Forearm body, 150 a year, dry rooms. It joins roll shaft to wrist and houses the pitch drive. Datum: crossing of elbow (y) and roll (x) axes; wrist toward -x.

- Roll shaft Ø25.4, end at x -67; its hub's face at -48.
- Lead screw on the axis, tip in a 16 x 5 bearing flush at x -164.
- Rods Ø5 x 100 from x -164, at y -13, z ±10.
- Carrier: y -19 to 16, z ±16, 38 long, middle at x -115; must stop after 24 mm each way. Ø22 nut behind it.
- Wrist arm on face y -35: M4 at x -111, -131, -151, z ±17.
- Side plate on face y 25: M2.5 at x -59, -101, -143, z ±22.
- Belt block under that plate: 8 thick, z ±18.9, x -77 to -59, sliding 1.5 each way, M3 at x -63.6, z ±14; draw screw from behind at y 21, z 10.
- Switch 28 x 16 x 10.3 at x -133, y -35.5, reaching the carrier.

Load: 20 N at x -259.

One milled 6061-T6 block holds shaft, rods and screw in line, which bolted plates would leave to the fitters. It runs from x = -164 to -48 and is 50 mm high.

The room for the carrier is open toward the side plate. It is 86 mm long, so the 38 mm carrier meets its end walls after 24 mm each way and needs no other stop. Upper and lower walls are 6 mm thick and take the M2.5 threads. An 8 mm deep step carries the belt block.

On the wrist arm's side the wall is 15 mm thick, as its M4 threads go 11.2 mm deep with the drill beyond. Behind that the outside sweeps in to y = -22. A 10.5 mm slot through this wall lets the switch reach the carrier.

The shaft sits 19 mm deep, locked by two M4 set screws. The payload bends that joint with 20 x 0.211 = 4.2 N m. The rods' holes run the full length, and a set screw holds each rod.

The part in CadQuery (millimetres):

```python
"""Forearm housing."""

import math
import cadquery as cq

FOREARM = 222.6
THREAD_PITCH = {2: 0.4, 2.5: 0.45, 3: 0.5, 4: 0.7, 5: 0.8, 6: 1}
TAP_DRILL = {2: 1.6, 2.5: 2.05, 3: 2.5, 4: 3.3, 5: 4.2, 6: 5}
CLEARANCE = {2.5: 2.9, 3: 3.4, 4: 4.5, 5: 5.5, 6: 6.6}
CAP_HEAD = {2: 3.8, 2.5: 4.5, 3: 5.5, 4: 7, 5: 8.5, 6: 10}
LEAD_IN = 0.5
SLIP = 0.04
SMALL_BEARING = (8, 16, 5)
LINEAR_BEARING = (5, 10, 15)
V15_HOLES = [(-11.1, 5.15), (11.1, -5.15)]
V15_HUMP = (12, 20)  # the crown of the free lever, from the body's middle
V15_PRESS = 4.5  # by its peg or cam, at the end of the axis's travel; trips within 4 and has 1.6 more to go
PEG_5_OUT = 5
ROLL_D = 25.4
ROLL_X0 = -67
FORE_X0, FORE_X1, FORE_HALF, FORE_WIDE, FORE_NARROW, FORE_BLEND = -164, -48, 25, -35, -22, (-100, -65, 25)
FORE_SET_X = (-54, -62)
ROOM_X0, ROOM_X1, ROOM_HALF, ROOM_FLOOR, ROOM_R, NUT_ROOM = -158, -72, 19, -20, 5.5, 23
RODS = [(-13, 10), (-13, -10)]
ROD_SET_X = -161
LEVER_WAY = (6, -15)
IDLER_X = 155 - FOREARM
TENSION_Y = 17
TENSION_X1 = -55
TENSION_SCREW = (4, 14)
DRAW_SCREW = [(21, 10)]
CHEEK_SLOT = (-155, 10.5)
CHEEK_SCREWS = [(x, z) for x in (-111, -131, -151) for z in (-17, 17)]
TIE_HOLE = 3.2
FORE_TIE = [(-58, 19)]
SWITCH_5_X, SWITCH_5_THREAD, SWITCH_5_SLOT = -133, 13, (-152, -96)
SIDE_SCREWS = [(x, z) for x in (-59, -101, -143) for z in (-22, 22)]


def on_x(x, points, way=1):
    """Points (y, z) on a workplane at x that faces along x, or against it."""
    plane = cq.Plane(origin=(x, 0, 0), xDir=(0, 1, 0), normal=(way, 0, 0))
    return cq.Workplane(plane).pushPoints([(y, way * z) for y, z in points])


def on_y(y, points, way=1):
    """Points (x, z) on a workplane at y that faces along y, or against it."""
    plane = cq.Plane(origin=(0, y, 0), xDir=(1, 0, 0), normal=(0, way, 0))
    return cq.Workplane(plane).pushPoints([(x, -way * z) for x, z in points])


def on_z(z, points, way=1):
    """Points (x, y) on a workplane at z that faces along z, or against it."""
    plane = cq.Plane(origin=(0, 0, z), xDir=(1, 0, 0), normal=(0, 0, way))
    return cq.Workplane(plane).pushPoints([(x, way * y) for x, y in points])


CENTRE = [(0, 0)]
TENSION_SCREWS = [(IDLER_X + TENSION_SCREW[0], way * TENSION_SCREW[1]) for way in (-1, 1)]
SWITCH_5_Y = LEVER_WAY[1] - PEG_5_OUT + V15_PRESS - V15_HUMP[1]
SWITCH_5_HOLES = [(SWITCH_5_X - x, SWITCH_5_Y + y) for x, y in V15_HOLES]


def drill(places, diameter, depth):
    return places.circle(diameter / 2).extrude(-depth)


def seat(mouth, bottom, diameter):
    """A bored or reamed seat on the x axis with its lead-in."""
    r = diameter / 2
    lead = mouth + math.copysign(LEAD_IN, bottom - mouth)
    return (
        cq.Workplane("XY")
        .polyline([(mouth, 0), (mouth, r + LEAD_IN), (lead, r), (bottom, r), (bottom, 0)])
        .close()
        .revolve(360, (0, 0, 0), (1, 0, 0))
    )


def tap(places, size, depth):
    """A blind thread; the tap drill goes three pitches further. A through thread is a plain hole of its size."""
    return drill(places, size, depth).union(drill(places, TAP_DRILL[size], depth + 3 * THREAD_PITCH[size]))


def pocket(x0, x1, width, r, top, bottom):
    """A room with rounded corners, from y = top down to y = bottom."""
    return (
        cq.Workplane("XZ", origin=((x0 + x1) / 2, top, 0))
        .rect(x1 - x0, width)
        .extrude(top - bottom)
        .edges("|Y")
        .fillet(r)
    )


ROLL_SEAT = ROLL_D + SLIP  # the shaft stays at its ground size, so the play is in this bore

crest, trough, blend = FORE_BLEND
corner = 4
# the short straight between the two blends touches both circles
run_x, run_y = trough - crest, FORE_NARROW - FORE_WIDE - 2 * blend
lean = math.atan2(run_y, run_x) - math.acos(2 * blend / math.hypot(run_x, run_y))
out_x, out_y = blend * math.cos(lean), blend * math.sin(lean)

housing = (
    cq.Workplane("XY")
    .moveTo(FORE_X0, FORE_WIDE)
    .lineTo(crest, FORE_WIDE)
    .tangentArcPoint((crest + out_x, FORE_WIDE + blend + out_y), relative=False)
    .lineTo(trough - out_x, FORE_NARROW - blend - out_y)
    .tangentArcPoint((trough, FORE_NARROW), relative=False)
    .lineTo(FORE_X1 - corner, FORE_NARROW)
    .tangentArcPoint((FORE_X1, FORE_NARROW + corner), relative=False)
    .lineTo(FORE_X1, FORE_HALF)
    .lineTo(FORE_X0, FORE_HALF)
    .close()
    .extrude(FORE_HALF, both=True)
)
housing = (
    housing
    .cut(pocket(ROOM_X0, ROOM_X1, 2 * ROOM_HALF, ROOM_R, FORE_HALF, ROOM_FLOOR))
    .cut(pocket(ROOM_X0, TENSION_X1, 2 * ROOM_HALF, ROOM_R, FORE_HALF, TENSION_Y))
    .cut(pocket(*SWITCH_5_SLOT, CHEEK_SLOT[1], 3.2, ROOM_FLOOR, FORE_WIDE))
    .cut(seat(FORE_X1, ROLL_X0, ROLL_SEAT))
    .cut(drill(on_x(FORE_X1, CENTRE), NUT_ROOM, FORE_X1 - ROOM_X1))
    .cut(drill(on_x(FORE_X0, CENTRE, -1), 13, ROOM_X0 - FORE_X0))
    .cut(seat(FORE_X0, FORE_X0 + SMALL_BEARING[2], SMALL_BEARING[1] + SLIP))
    .cut(drill(on_x(FORE_X0, RODS, -1), LINEAR_BEARING[0], FORE_X1 - FORE_X0))
    .cut(drill(on_z(FORE_HALF, [(x, 0) for x in FORE_SET_X]), 4, FORE_HALF))
)
for y, z in RODS:
    way = math.copysign(1, z)
    housing = housing.cut(drill(on_z(way * FORE_HALF, [(ROD_SET_X, y)], way), 3, FORE_HALF - abs(z)))
housing = (
    housing
    .cut(tap(on_y(FORE_WIDE, CHEEK_SCREWS, -1), 4, 11.2))
    .cut(tap(on_y(FORE_HALF, SIDE_SCREWS), 2.5, 6.5))
    .cut(tap(on_y(TENSION_Y, TENSION_SCREWS), 3, 5))
    .cut(drill(on_x(FORE_X1, DRAW_SCREW), CLEARANCE[3], FORE_X1 - TENSION_X1))
    .cut(drill(on_y(FORE_NARROW, FORE_TIE, -1), TIE_HOLE, 5))
)

# The heads of the pitch switch's screws pass through the slot's lower wall and clamp the switch to its upper one.
housing = (
    housing
    .cut(drill(on_z(-FORE_HALF, SWITCH_5_HOLES[:1], -1), CAP_HEAD[3] + 0.3, FORE_HALF))
    .cut(drill(on_z(FORE_HALF, SWITCH_5_HOLES[:1]), CLEARANCE[3], FORE_HALF - SWITCH_5_THREAD))
    .cut(drill(on_z(FORE_HALF, SWITCH_5_HOLES[:1]), 3, FORE_HALF))
)

result = housing
```
